- Front of a small robot's camera head. It holds the window and the carrier with camera and lamps.
- Datum: centre of the head, y to the rear, z up; the front may reach y -52.
- Rear shell: meets it at y -35.5; 74 x 74 outside with R16 corners, walls 1.8. M3 screws come from behind at z ±30.5, through Ø9.6 tubes.
- Window: three acrylic panes, 2 thick, which together fill 38 x 42.5 with R11.5 corners. At least 34 x 38 must stay clear.
- Thin black baffles on the carrier reach forward between the panes.
- Carrier: two 2 mm screws from behind at x ±24, against y -30.5.
- Loads: the weight of the carrier with camera and lamps, about 30 g, and an occasional knock.
- Rooms up to 35 °C, with a 0.8 W camera and two 0.5 W lamps inside.
- One a year.

The panes must not fall out of the front. I put them in from behind, in a rebate against a lip 0.8 mm thick, and glue them. The lip covers 1.5 mm of their edge and leaves 35 x 39.5 mm clear. The rebate has 0.25 mm of play all round.

The front is 2.8 mm thick to hold lip and glass. Elsewhere the wall is 1.8 mm, like the shell's. PETG printed with the window side on the bed gives a flat lip. The R16 edges around it need support for their first 5 mm of height. So does the foot of the rim at the seam, which juts 1.2 mm inward from the wall.

A rim 2.5 mm high and 1.2 mm thick enters the shell with 0.25 mm of play and lines up the seam. It is cut away round the two screw tubes. There, 9 mm bosses hold brass inserts for the M3 screws.

Two 6 mm bosses stand 5 mm behind the seam for the carrier. Its light load lets 2 mm screws cut their own threads, in 1.7 mm pilots.

The model, in FreeCAD:

```python
"""Head face."""

import FreeCAD as App
import Part
from FreeCAD import Vector

SIDES = (1, -1)  # left, right
THIN_WALL = 1.8
FIT = 0.25
LEAD_IN = 0.4
BOSS_D = 9
TAPPING_PILOT = 1.7
INSERT_DEPTH = 7
FAR = 200  # beyond the head
PILLAR_D = 9.6
HEAD_W = 74
HEAD_L = 103
HEAD_R = 16
FACE_Y, HEAD_SEAM = -HEAD_L / 2, -HEAD_L / 2 + HEAD_R
WINDOW_W = 35
WINDOW_H = 39.5
WINDOW_R = 10
WINDOW_T, WINDOW_LAP, WINDOW_LIP = 2, 1.5, 0.8
HEAD_SCREW_Z = 30.5
CAMERA_Y = -26.5
CARRIER_T = 4
CARRIER_SCREW_X = 24
Y = Vector(0, 1, 0)

HEAD_JOINTS = [Vector(0, HEAD_SEAM, s * HEAD_SCREW_Z) for s in SIDES]
CARRIER_JOINTS = [Vector(s * CARRIER_SCREW_X, CAMERA_Y - CARRIER_T, 0) for s in SIDES]


def boss(places, d, start, end):
    """A cylinder along y at each place."""
    return [Part.makeCylinder(d / 2, end - start, place + Y * start, Y) for place in places]


def socket(shape, places, d, depth):
    """A bore that goes down from each place, with a chamfered mouth."""
    mouths = [Part.makeCone(d / 2, d / 2 + LEAD_IN, LEAD_IN, place - Y * LEAD_IN, Y) for place in places]
    return shape.cut(boss(places, d, -depth, 0)).cut(mouths)


def insert_holes(shape, joints, d=3, depth=INSERT_DEPTH):
    return socket(shape, joints, d + 1, depth)


def slab(width, height, radius, y, start, end):
    """A rounded rectangle, extruded along y."""
    box = Part.makeBox(width, end - start, height, Vector(-width / 2, y + start, -height / 2))
    corners = [e for e in box.Edges if abs(e.CenterOfMass.x) > 1 and abs(e.CenterOfMass.z) > 1]
    return box.makeFillet(radius, corners)


def head_skin(inset=0):
    width, length = HEAD_W - 2 * inset, HEAD_L - 2 * inset
    box = Part.makeBox(width, length, width, Vector(-width / 2, -length / 2, -width / 2))
    return box.makeFillet(HEAD_R - inset, box.Edges)


lip, glass = THIN_WALL + FIT, WINDOW_LAP + FIT

# locates the rear shell
rim = slab(HEAD_W - 2, HEAD_W - 2, HEAD_R - 1, HEAD_SEAM, -2.5, 0)
rim = rim.fuse(slab(HEAD_W - 2 * lip, HEAD_W - 2 * lip, HEAD_R - lip, HEAD_SEAM, 0, 2.5))
rim = rim.cut(slab(HEAD_W - 2 * lip - 2.4, HEAD_W - 2 * lip - 2.4, HEAD_R - lip - 1.2, HEAD_SEAM, -2.5, 2.5))
rim = rim.cut(boss(HEAD_JOINTS, PILLAR_D + 2 * FIT, 0, 2.5))

bosses = slab(HEAD_W, HEAD_W, HEAD_R, FACE_Y, 0, WINDOW_LIP + WINDOW_T)
bosses = bosses.fuse(boss(HEAD_JOINTS, BOSS_D, -HEAD_R, 0) + boss(CARRIER_JOINTS, 6, -2 * HEAD_R, 0))
bosses = bosses.common(head_skin(THIN_WALL / 2))

face = head_skin().cut(head_skin(THIN_WALL))
face = face.cut(Part.makeBox(2 * FAR, FAR - HEAD_SEAM, 2 * FAR, Vector(-FAR, HEAD_SEAM, -FAR)))
face = face.fuse(rim).removeSplitter()
face = face.fuse(bosses).removeSplitter()
face = face.cut(slab(WINDOW_W, WINDOW_H, WINDOW_R, FACE_Y, 0, WINDOW_LIP))
face = face.cut(
    slab(WINDOW_W + 2 * glass, WINDOW_H + 2 * glass, WINDOW_R + glass, FACE_Y, WINDOW_LIP, WINDOW_LIP + WINDOW_T + 1)
)
face = insert_holes(face, HEAD_JOINTS)
face = face.cut(boss(CARRIER_JOINTS, TAPPING_PILOT, -6, 0))

result = face.removeSplitter()
Part.show(result)
```
